This open-topped housing keeps a spraying drone's flight controller and pump electronics dry on top of its hub, between two battery packs 138 mm apart. From the centre of its underside, M3 screws go down at (±23.7, ±57.3); leads rise through 36 × 12 mm grommets, long along y, at (±33, −10), and a 3 mm breather is needed at (0, 55). The controller floats on four dampers with 9 mm feet, on a 30 × 38 mm grid centred at y = −16; a 72 × 50 mm circuit board at y = 38 has M3 screws on 64 × 42 mm. A compass lead enters the +y wall through a 10 mm grommet at x = 12, 29 mm up. The lid has a foam seal 3 mm thick in a groove 3.2 mm wide and 5 mm deep, and M3 screws on 77 × 145 mm. Mist and vibration are constant; 60 a year.

At 60 a year a mould does not pay, and a stock box would still need posts and many openings. Printing in nylon powder gives all of them in one piece. The powder leaves pores, so the box is painted.

It is 90 × 158 mm and 40 mm high with 2 mm walls, which leaves 24 mm to each pack for hands and leads. A tongue 2 mm wide and 3 mm high runs round the rim and presses into the lid's foam. It passes inside the four lid screws, so their holes lie outside the seal.

The circuit board stands on four posts 7 mm high. Posts and corner bosses take brass inserts, because threads in nylon wear when the lid comes off often. Low rings on the floor place the damper feet.

The breather and all lead openings but the compass's are in the floor, where the hub shelters them from spray.

The part in CadQuery (millimetres):

```python
"""Electronics box."""

import math

import cadquery as cq

ARMS = range(0, 360, 45)
CLEAR_M3 = 3.4
BAYS = [a + 22.5 for a in ARMS]
SPACER_R = 62
BOX_W = 90
BOX_L = 158
BOX_H = 40
BOX_WALL = 2
BOX_CORNER = 4
LID_SCREWS = (77, 145)
BOSS_D = 9
INSERT_D = 4
INSERT_L = 6
SEAL_INSET = 3
SEAL_SCREW_GAP = 5.5
TONGUE = (2, 3)
BOX_SLOT, BOX_SLOT_AT, BOX_GROMMET_AT, BOX_GROMMET_D = (36, 12), (33, -10), (12, 29), 10  # the round hole passes the plug of the compass's lead
BREATHER_D, BREATHER_AT = 3, (0, 55)  # the barometer's way to the air, through the box's floor into the shelter of the hub
SPRAY_BOARD_Y = 38
SPRAY_BOARD_SCREWS = (64, 42)
SPRAY_POST_H = 7
PILOT_Y = -16
DAMPER_FOOT_D = 9
DAMPER_GRID = (30, 38)


def polar(radius, azimuth):
    """A point at radius along an azimuth."""
    a = math.radians(azimuth)
    return radius * math.cos(a), radius * math.sin(a)


def grid(x_span, y_span, x=0.0, y=0.0):
    return [(x + i * x_span / 2, y + j * y_span / 2) for i in (-1, 1) for j in (-1, 1)]


SPACERS = [polar(SPACER_R, a) for a in BAYS]
BOX_SCREWS = [p for p in SPACERS if abs(p[0]) < BOX_W / 2]
BOX_SLOTS = [(side * BOX_SLOT_AT[0], BOX_SLOT_AT[1]) for side in (-1, 1)]
SPRAY_POSTS = grid(*SPRAY_BOARD_SCREWS, y=SPRAY_BOARD_Y)
DAMPERS = grid(*DAMPER_GRID, y=PILOT_Y)


def seal_outline(grow, height):
    """The line of the lid's seal, grown outward; it passes inside the four screws."""
    top = cq.Workplane("XY", origin=(0, 0, BOX_H))
    corners = top.rarray(*LID_SCREWS, 2, 2).rect(2 * SEAL_SCREW_GAP, 2 * SEAL_SCREW_GAP).extrude(-1)
    return (
        top.rect(BOX_W - 2 * SEAL_INSET, BOX_L - 2 * SEAL_INSET)
        .extrude(-1)
        .cut(corners)
        .edges("|Z")
        .fillet(SEAL_INSET + 0.5)
        .faces(">Z")
        .wires()
        .toPending()
        .offset2D(grow)
        .extrude(height, combine=False)
    )


def seal_band(width, height):
    return seal_outline(width / 2, height).cut(seal_outline(-width / 2, height))


def box_room(height):
    """The inside of box and lid, less the bosses of the screws."""
    floor = cq.Workplane("XY", origin=(0, 0, BOX_WALL))
    screws = floor.rarray(*LID_SCREWS, 2, 2)
    return (
        floor.rect(BOX_W - 2 * BOX_WALL, BOX_L - 2 * BOX_WALL)
        .extrude(height)
        .cut(screws.rect(BOSS_D + 1, BOSS_D + 1).extrude(height).edges("|Z").fillet(3))
        .cut(floor.rarray(*LID_SCREWS, 2, 2).rect(BOSS_D, BOSS_D).extrude(height))
    )


def pegs(points, diameter, z, height):
    """Round pegs on the points, from z up, or down if height is negative."""
    return cq.Workplane("XY", origin=(0, 0, z)).pushPoints(points).circle(diameter / 2).extrude(height)


box = (
    cq.Workplane("XY")
    .rect(BOX_W, BOX_L)
    .extrude(BOX_H)
    .edges("|Z")
    .fillet(BOX_CORNER)
    .cut(box_room(BOX_H - 2 * BOX_WALL))
    .cut(seal_outline(-TONGUE[0] / 2, -BOX_WALL))
    .union(seal_band(*TONGUE))
)

box = box.union(pegs(SPRAY_POSTS, 2 * INSERT_D, BOX_WALL, SPRAY_POST_H))

# rings that place the dampers
box = box.union(pegs(DAMPERS, DAMPER_FOOT_D + 3.2, BOX_WALL, 1))
box = box.cut(pegs(DAMPERS, DAMPER_FOOT_D + 0.6, BOX_WALL, 1))

box = box.cut(pegs(BOX_SCREWS, CLEAR_M3, 0, BOX_WALL))
box = box.cut(pegs([BREATHER_AT], BREATHER_D, 0, BOX_WALL))
box = box.cut(pegs(grid(*LID_SCREWS), INSERT_D, BOX_H, -(INSERT_L + 1.5)))
box = box.cut(pegs(SPRAY_POSTS, INSERT_D, BOX_WALL + SPRAY_POST_H, -(INSERT_L + 1.5)))

box = box.cut(cq.Workplane("XY").pushPoints(BOX_SLOTS).slot2D(*BOX_SLOT, 90).extrude(BOX_WALL))
box = box.cut(
    cq.Workplane("XZ", origin=(BOX_GROMMET_AT[0], BOX_L / 2, BOX_GROMMET_AT[1]))
    .circle(BOX_GROMMET_D / 2)
    .extrude(BOX_WALL)
)

result = box
```
